- Carries a prosthetic thumb's swinging bracket and holds it in two positions, 68° apart.
- Datum: wrist centre; x toward the little finger, y to the fingertips, z out of the palm (mm).
- Wrist plate: seat at y = 5.5; M3 screws at (x, z) = (-7.5, 11.8), (4.4, 11.2).
- Bracket hub: y 8.7 to 16.5, on a fixed 3.96 mm shaft at x -24, z 17. Rim radius 11.5.
- Detent at y 11.8, z 17: a 5 mm square pin, 6 long, slides along x, its tip at x -13.5. Behind it is a 5 mm spring, 10.5 long, 61 N, to be adjustable.
- Stops: bracket arm at x -12.75, z 22.4, adjustable; bracket tooth at x -12.
- Sensor board on y = 19.2. Lead clip with 1.6 mm stud at (1, 17.5, 14).
- The frame begins at x 10.5.
- Pad load tilts the shaft with 3.5 N m.
- 400 a year.

The tilting moment decides the part. The shaft is held in two lugs, one on each side of the hub, about 10.8 mm apart, so 3.5 N m puts roughly 325 N on each. The thinner lug is 2.6 mm thick, which gives about 32 MPa on the shaft's seat. Aluminium 7075-T6 carries that with ease.

It is milled from solid. Both lugs are reamed in one pass while they are still one block, and the gap for the bracket is milled afterwards, so the holes stay in line.

The detent lies in one cross bore. Its mouth is broached 5.12 mm square for 6 mm, which stops the pin from turning. The far end is tapped M6, so a set screw backs the spring and sets its force.

An M2.5 set screw makes the adjustable stop, and the post's own face at x = -12 the fixed one. The first M3 hole is tapped right through, so it also holds the sensor board from above. A 5 mm corner radius protects the passing lead.

The part in FreeCAD (millimetres):

```python
"""Thumb post. Its two lugs carry the swing shaft; it holds the detent, the adjustable stop and the sensor."""

import math
import FreeCAD as App
import Part
from FreeCAD import Vector

X, Y, Z = Vector(1, 0, 0), Vector(0, 1, 0), Vector(0, 0, 1)
SWING_AT = (-24, 17)
BARREL_D = 4
BARREL_PLAY = 0.04
BRACKET_Y = (8.7, 14.8)
HUB_TOP = 16.5
DETENT_Y = 11.8
DETENT_D = 5
DETENT_PLAY = 0.1
DETENT_SEAT = (5.12, 6)
DETENT_BLOCK = (8, 15.6)
POST_X, POST_Z, POST_TOP, POST_LUG_R, POST_SCREWS, STOP_Z = (-12, 1), (8, 21), 19.2, 3.2, [(-7.5, 11.8), (4.4, 11.2)], 22.4
LUG_ROOT = 8.4
CLIP_STUD = 1.6
POST_CLIP = (17.5, 14)
WRIST_THICK = 5.5


def outline(*corners):
    """A polygon through (u, v), or (u, v, radius) where the corner is rounded."""
    points = [Vector(c[0], c[1], 0) for c in corners]
    bends = []
    for i, corner in enumerate(corners):
        p = points[i]
        if len(corner) == 2:
            bends.append((p,))
            continue
        radius = corner[2]
        back = (points[i - 1] - p).normalize()
        ahead = (points[(i + 1) % len(points)] - p).normalize()
        half = back.getAngle(ahead) / 2
        reach = radius / math.tan(half)
        middle = p + (back + ahead).normalize() * (radius / math.sin(half) - radius)
        bends.append((p + back * reach, middle, p + ahead * reach))
    edges = []
    for i, bend in enumerate(bends):
        edges.append(Part.LineSegment(bends[i - 1][-1], bend[0]).toShape())
        if len(bend) > 1:
            edges.append(Part.Arc(*bend).toShape())
    return Part.Face(Part.Wire(edges))


def chain(a, b):
    """Two circles (u, v, radius), joined by their tangents."""
    way = math.atan2(b[1] - a[1], b[0] - a[0])
    spread = math.acos((a[2] - b[2]) / math.dist(a[:2], b[:2]))

    def on(eye, angle):
        u, v, radius = eye
        return Vector(u + radius * math.cos(angle), v + radius * math.sin(angle), 0)

    a_low, a_high = on(a, way - spread), on(a, way + spread)
    b_low, b_high = on(b, way - spread), on(b, way + spread)
    return Part.Face(Part.Wire([
        Part.LineSegment(a_low, b_low).toShape(),
        Part.Arc(b_low, on(b, way), b_high).toShape(),
        Part.LineSegment(b_high, a_high).toShape(),
        Part.Arc(a_high, on(a, way + math.pi), a_low).toShape(),
    ]))


def prism(face, axis, start, end):
    """Extrudes a face in (x, z) or (x, y) along "y" or "z"."""
    way, turn = {"y": (Y, App.Rotation(X, 90)), "z": (Z, App.Rotation())}[axis]
    placed = face.transformed(App.Placement(way * start, turn).toMatrix())
    return placed.extrude(way * (end - start))


(x0, x1), (z0, z1), (toe, toe_top) = POST_X, POST_Z, DETENT_BLOCK
low, high = BRACKET_Y[0] - 0.05, HUB_TOP + 0.1

# the lead wraps round this corner as the thumb swings
body = prism(outline((x0, z0), (x1, z0), (x1, z1, 5), (x0, z1)), "y", WRIST_THICK, POST_TOP)
stop = prism(outline((x0, z0), (x1, z0), (x1, z1), (x0 + 6, z1, 1.6), (x0 + 6, STOP_Z + 2.8, 1), (x0, STOP_Z + 2.8)), "y", WRIST_THICK, BRACKET_Y[1])
block = prism(outline((x0, z0), (toe, z0, 3), (toe, z1), (x0, z1)), "y", WRIST_THICK, toe_top)
lugs = prism(chain((*SWING_AT, POST_LUG_R), (x0, SWING_AT[1] + POST_LUG_R - LUG_ROOT / 2, LUG_ROOT / 2)), "y", WRIST_THICK, POST_TOP)
post = body.fuse(stop).removeSplitter().fuse(block).removeSplitter().fuse(lugs).removeSplitter()

gap = prism(outline((-30, low), (x0 - 8, low), (x0 - 6, low - 0.6, 2), (x0, low - 0.6, 1.6), (x0, high, 1.6), (-30, high)), "z", z0, z1)
post = post.cut(gap).removeSplitter()

POST_TOP_BORES = [Part.makeCylinder((BARREL_D - BARREL_PLAY - 0.02) / 2, POST_TOP - WRIST_THICK, Vector(SWING_AT[0], POST_TOP, SWING_AT[1]), -Y)]
for (x, z), top in zip(POST_SCREWS, (POST_TOP, DETENT_BLOCK[1])):
    POST_TOP_BORES.append(Part.makeCylinder(3 / 2, top - WRIST_THICK, Vector(x, top, z), -Y))

detent_at = Vector(DETENT_BLOCK[0], DETENT_Y, SWING_AT[1])
clip_at = Vector(POST_X[1], *POST_CLIP)
POST_SIDE_BORES = [
    Part.makeCylinder((DETENT_D + DETENT_PLAY) / 2, DETENT_BLOCK[0] - POST_X[0], detent_at, -X),
    Part.makeCylinder(6 / 2, 7.5, detent_at, -X),
    Part.makeCylinder(2.5 / 2, 7, Vector(POST_X[0], DETENT_Y, STOP_Z), X),
    Part.makeCylinder(CLIP_STUD / 2, 3.5, clip_at, -X),
    Part.makeCone(CLIP_STUD / 2, 0, 0.6 * CLIP_STUD / 2, clip_at - X * 3.5, -X),
]
for bore in POST_TOP_BORES + POST_SIDE_BORES:
    post = post.cut(bore)

square = DETENT_SEAT[0]
seat = Part.makeBox(DETENT_SEAT[1] + 1, square, square, Vector(x0 - 1, DETENT_Y - square / 2, SWING_AT[1] - square / 2))
post = post.cut(seat)

result = post.removeSplitter()
Part.show(result)
```
